- Stands upright between the floor and roof plates of a drone's body, one on each side, and makes the waist resist twisting.
- Datum: body centre; x along the body, y up from mid-height.
- Floor and roof: 1.5 mm thick, inner faces at y = ±10.5 mm, set by metal standoffs 21 mm long whose screws pull the plates together.
- Both have slots 8.02 mm long and 1.6 mm wide at x = −97, 2 and 102 mm.
- Screw heads 5.7 mm across and 1.65 mm high stand on the floor at x = ±85 mm, in the plate's way.
- Pillars and arm fittings leave room from x = −111 to 113 mm.
- Speed controllers inside need air.
- Outdoor use; 6,000 a year.

To stiffen the waist, this plate must pass shear into floor and roof without slipping. Three 8 mm tabs on each edge do that, with only 0.02 mm of play lengthwise in their slots. The body of the plate is 21.08 mm high, 0.04 mm proud of the standoffs at each edge, so their screws nip it tight.

I rout it from 1.5 mm phenolic laminate, 220 mm long. The tabs are as long as the floor and roof are thick, so they end flush, and their corners are broken 0.3 mm to enter the slots. Round reliefs, 2 mm across, clear the tabs' roots so that the edges seat fully. Two notches, 7 mm long and 2 mm high, clear the screw heads.

Sixteen slanted gills, 3.5 mm wide and 12 mm high, let air through and leave sloping webs between them. Two 2 mm slits lie at mid-height.

The model, in build123d:

```python
"""Side plate. X runs along the body, Y up."""

import math
from build123d import *

SHEET = 1.5
BAY = 21
ROUTED_R = 0.8                          # inside corners left by the burr
SIDE_FROM, SIDE_TO = -110, 110          # ends
TAB_YS, TAB_L = (-97, 2, 102), 8
SIDE_NIP = 0.04
RELIEF_D = 2                            # corner reliefs at the tabs' roots
GILL_W, GILL_H, GILL_LEAN, GILL_PITCH = 3.5, 12, 35, 8
GILL_ROWS = [(-87, 4), (-31, 8), (64, 4)]           # first x, count
SIDE_SLITS, SIDE_SLIT_H = [(-47, 18), (43.5, 22)], 2
HEAD_NOTCH = (7, 2)                     # over a screw head that stands on the floor
EDGE_BREAK = 0.3
POST_Y = 85
SIDES = (1, -1)


def routed(points, radius=ROUTED_R):
    """A polygon with every corner rounded."""
    turn = sum(a[0] * b[1] - a[1] * b[0] for a, b in zip(points, points[1:] + points[:1]))
    with BuildSketch(mode=Mode.PRIVATE) as sketch:
        Polygon(*(points if turn > 0 else points[::-1]), align=None)
        fillet(sketch.vertices(), radius)
    return sketch.sketch


lean = GILL_H / 2 * math.tan(math.radians(GILL_LEAN))
gill = [(lean - GILL_W / 2, -GILL_H / 2), (lean + GILL_W / 2, -GILL_H / 2), (GILL_W / 2 - lean, GILL_H / 2), (-GILL_W / 2 - lean, GILL_H / 2)]
with BuildPart() as plate:
    with BuildSketch() as outline:
        with Locations(*[(y, 0) for y in TAB_YS]):
            Rectangle(TAB_L, BAY + 2 * SHEET)
        chamfer(outline.vertices(), EDGE_BREAK)
        with Locations(((SIDE_FROM + SIDE_TO) / 2, 0)):
            Rectangle(SIDE_TO - SIDE_FROM, BAY + 2 * SIDE_NIP)
        with Locations(*[(y, 0) for y in TAB_YS]):
            with GridLocations(TAB_L + RELIEF_D, BAY + 2 * SIDE_NIP, 2, 2):
                Circle(RELIEF_D / 2, mode=Mode.SUBTRACT)
        with Locations(*[(side * POST_Y, -BAY / 2) for side in SIDES]):
            RectangleRounded(HEAD_NOTCH[0], 2 * HEAD_NOTCH[1], RELIEF_D / 2, mode=Mode.SUBTRACT)
        for first, count in GILL_ROWS:
            for k in range(count):
                add(routed([(x + first + k * GILL_PITCH, y) for x, y in gill]), mode=Mode.SUBTRACT)
        for y, length in SIDE_SLITS:
            with Locations((y, 0)):
                SlotOverall(length, SIDE_SLIT_H, mode=Mode.SUBTRACT)
    extrude(amount=SHEET)

result = plate.part
```
